- Holds 20 litres of pesticide mix in a drone; lifted out upward by hand for refilling.
- Datum: midway between two frame beams and two end stops, at the height of the beams' tops.
- The beams' inner faces are 145 mm to each side, and the beams are 80 mm high and 30 mm wide. The tank's weight rests on them. The stops are 257 mm apart.
- Hooks above the beams limit it to 202 mm each side, and lean in to 183 mm at the beams' tops; a tray lies 256 mm below the datum.
- A 25 mm outlet valve is welded in 230 mm below the datum, and drops into a coupling on the tray. Its 10 mm hose leaves forward under the tank and climbs to 205 mm below the datum just ahead of the tank.
- Two latch noses, 17.5 to 23 mm up, 158 to 178 mm out, reach 16 mm into its rear end.
- The screw cap is 130 mm across, reaches 20 mm below the rim, and needs an 84 mm neck with three thread starts of 18 mm lead.
- 0.03 bar of liquid head. 10,000 a year.

A closed vessel with a neck is a blow moulding, and HDPE resists pesticides. The wall is 2.3 mm.

Between the beams the body is 278 mm wide; above them it steps out to nearly 400 mm, and these shoulders rest on the beams. A low bead on each flank comes within about 0.5 mm of the beam and centres the tank. Its length is 256 mm between the stops.

Below, the flanks taper so that it drops in easily. A step on each flank and a raised, ribbed crown win back volume; I estimate 20.7 litres, to be checked by filling. But the crown lies above the neck's foot: filled level, the tank traps about 0.4 litre of air there and takes about 20.3 litres to the rim. This sets the size of the steps: each is 160 mm long and reaches 138 mm out from the middle, which leaves 7 mm to the beam as the tank drops in. Steps with 0.5 litre less between them would leave it at 19.8 litres, short of the 20 needed.

A 38 mm tunnel, rising at 24 degrees, lets the hose climb under the front edge. At the rear, each shoulder has a pocket 40 mm deep and 23 mm high, which takes the latch nose and serves as a finger grip.

The neck stands to one side, with the thread moulded on. Only the outlet is drilled. The body's main edges have radii of 13 mm or more, so the wall doesn't thin much there.

The part in CadQuery (millimetres):

```python
"""Tank. The brief's datum lies at x = 0, y = 0, z = 526; the front faces -y."""

import cadquery as cq

FLOOR_Z = 440
EAR_T = 6
BEAM_H = 80
BEAM_TOP = FLOOR_Z + EAR_T + BEAM_H
TANK_L = 256
TANK_WALL = 2.3
TANK_EDGE = 13
TANK_BLEND = 4
TANK_BOTTOM, TANK_TOP = 296, 588
TANK_BEAD = [(139, 488, 6), (146.1, 503.5, 16), (139, 519, 6)]  # centres the tank between the beams
TANK_SIDE = [(90, TANK_BOTTOM, 18), (139, 436, 16), *TANK_BEAD, (139, BEAM_TOP, 4), (180, BEAM_TOP, 15), (199, 559, 18), (184, TANK_TOP, 15)]
TANK_CROWN, TANK_RIBS, TANK_RIB = ((-162, 54), 200, 597), range(-129, 22, 50), (26, 150, 602)  # each: across, length, top
TANK_STEPS = [(138, 160, (309, 420), 16)]  # on both flanks: reach, length, heights, radius; makes up for the air under the crown
TUNNEL_D, TUNNEL_Z, TUNNEL_SLOPE = 38, 316, 24  # the feed hose rises in it
GRIP_X, GRIP_Z, GRIP_L, GRIP_EDGE = 157, (543, 566), 40, 5  # a pocket for latch and fingers in each shoulder
NECK_X, NECK_D, NECK_TOP = 127, 84, 615
NECK_LEAD, NECK_STARTS, BEAD_Z, BEAD_SWEEP = 18, (15, 135, 255), NECK_TOP - 7, (-50, 90)
OUTLET_D = 25


def outline(*corners):
    """A closed wire through (x, y, radius) corners."""
    face = cq.Face.makeFromWires(cq.Wire.makePolygon([cq.Vector(x, y) for x, y, _ in corners], close=True))
    for x, y, radius in corners:
        corner = min(face.Vertices(), key=lambda v: (v.Center() - cq.Vector(x, y)).Length)
        face = face.fillet2D(radius, [corner])
    return face.outerWire()


def symmetric(*corners):
    """The corners of a right half, followed by those of the left."""
    return [*corners, *[(-x, *rest) for x, *rest in corners[::-1]]]


def span(size, middle=0):
    return middle - size / 2, middle + size / 2


def blend(joined, radius, *parts):
    """Rounds the edges that arose where the parts met."""
    old = cq.Compound.makeCompound([edge for part in parts for edge in part.edges().vals()])

    def is_new(edge):
        return any(cq.Vertex.makeVertex(*p.toTuple()).distance(old) > 1e-3 for p in edge.positions([0.3, 0.6]))

    return joined.edges().filter(is_new).fillet(radius)


def neck_bead():
    """One start of the filler's thread. It runs far enough down for the cap to meet the rim."""
    r = NECK_D / 2
    helix = cq.Wire.makeHelix(NECK_LEAD, NECK_LEAD * (BEAD_SWEEP[1] - BEAD_SWEEP[0]) / 360, r)
    return (
        cq.Workplane("XZ")
        .polyline([(r - 1, -1.3), (r + 2, -0.55), (r + 2, 0.55), (r - 1, 1.3)])
        .close()
        .sweep(helix, isFrenet=True)
    )


def pillow(x, y, z, radius, inset):
    """A block that is rounded on all edges; with an inset, smaller all round."""
    size = [high - low - 2 * inset for low, high in (x, y, z)]
    return (
        cq.Workplane()
        .box(*size, centered=False)
        .translate((x[0] + inset, y[0] + inset, z[0] + inset))
        .edges()
        .fillet(radius - inset)
    )


def tank_body(inset=0):
    section = outline(*symmetric(*TANK_SIDE))
    if inset:
        section = section.offset2D(-inset)[0]
    length = TANK_L - 2 * inset
    body = (
        cq.Workplane("XZ", origin=(0, length / 2, 0))
        .placeSketch(cq.Sketch().face(section))
        .extrude(length)
        .faces("|Y")
        .edges()
        .fillet(TANK_EDGE - inset)
    )

    across, length, top = TANK_CROWN
    swells = [(across, span(length), (BEAM_TOP + 30, top), 20)]
    swells += [(span(TANK_RIB[0], x), span(TANK_RIB[1]), (BEAM_TOP + 30, TANK_RIB[2]), 11) for x in TANK_RIBS]
    swells += [(span(2 * reach), span(length), heights, radius) for reach, length, heights, radius in TANK_STEPS]
    for swell in swells:
        part = pillow(*swell, inset)
        body = blend(body.union(part), TANK_BLEND + inset, body, part)

    for x in span(2 * GRIP_X + 100):
        grip = pillow(span(100, x), span(2 * GRIP_L, TANK_L / 2), GRIP_Z, 1, -inset)
        body = blend(body.cut(grip), GRIP_EDGE - inset, body, grip)

    mouth = cq.Location((0, -TANK_L / 2, TUNNEL_Z), (1, 0, 0), 90 - TUNNEL_SLOPE) * cq.Location((0, 0, 0), (0, 0, 1), -90)
    tunnel = cq.Workplane(cq.Plane(mouth)).cylinder(2 * TANK_L, TUNNEL_D / 2 + inset)
    body = blend(body.cut(tunnel), 5 - inset, body, tunnel)

    r, top, root = NECK_D / 2 - inset, TANK_TOP - inset, 3 + inset
    neck = (
        cq.Workplane("XZ", origin=(NECK_X, 0, 0))
        .moveTo(0, top - 2)
        .lineTo(NECK_D / 2 + 3.5, top - 2)
        .lineTo(NECK_D / 2 + 3.5, top)
        .lineTo(r + root, top)
        .tangentArcPoint((r, top + root), relative=False)
        .lineTo(r, NECK_TOP)
        .lineTo(0, NECK_TOP)
        .close()
        .revolve(360, (0, 0, 0), (0, 1, 0))
    )
    body = body.union(neck)
    if not inset:
        foot = (NECK_X, 0, BEAD_Z + NECK_LEAD * BEAD_SWEEP[0] / 360)
        bead = neck_bead()
        for start in NECK_STARTS:
            body = body.union(bead.rotate((0, 0, 0), (0, 0, 1), start + BEAD_SWEEP[0]).translate(foot))
    return body


outlet = cq.Workplane(origin=(0, 0, TANK_BOTTOM)).circle(OUTLET_D / 2).extrude(2 * TANK_WALL)

result = tank_body().cut(tank_body(TANK_WALL)).cut(outlet)
```
